A 3 mm indicator LED has to stand high above its circuit board, close under a light guide in the lid, without leaning or letting its bare leads touch.

Measured up from the board's top, on the LED's axis:
- The light guide's end is at 24.4 mm. The LED's tip should stay 1 to 2 mm below it.
- The LED is 5.2 mm from seat to tip, with a 3.8 mm flange.
- Its two leads are 0.6 mm thick and 2.54 mm apart. They run straight down into the board and are soldered there.
- A terminal block stands 3.5 mm in front of the axis.

The only load is vibration in a car's cabin. The yearly need is 20,000.

The LED's tip belongs 22.4 to 23.4 mm above the board. With 5.2 mm of LED, a seat at 18 mm puts it at 23.2 mm.

The holder is a plain post moulded in PA6 and threaded on the leads, so the soldered leads hold it down and it needs no fastening. Its foot is 6 mm across, which leaves 0.5 mm to the terminal block and carries the whole 3.8 mm flange at the top.

A solid post would mould slowly and sink. It is cored from below with a 4.2 mm bore, for an even wall of 0.9 mm. Both surfaces have half a degree of draft. The 1.2 mm top has two 1 mm holes at the leads' spacing, which keep them apart and upright. One core pin forms the bore and the holes.

The model, in CadQuery:

```python
"""LED holder."""

import cadquery as cq

LED_LEADS = [(-1.27, 0), (1.27, 0)], 0.6
HOLDER_D, HOLDER_BORE, HOLDER_H, HOLDER_TOP, HOLDER_HOLE = 6, 4.2, 18, 1.2, 1
DRAFT = 1

bore = (
    cq.Workplane("XY")
    .circle(HOLDER_BORE / 2)
    .extrude(HOLDER_H - HOLDER_TOP, taper=DRAFT / 2)
)

holder = (
    cq.Workplane("XY")
    .circle(HOLDER_D / 2)
    .extrude(HOLDER_H, taper=DRAFT / 2)
    .cut(bore)
    .faces(">Z")
    .workplane(origin=(0, 0, HOLDER_H))
    .pushPoints(LED_LEADS[0])
    .hole(HOLDER_HOLE, HOLDER_TOP)
)

result = holder
```
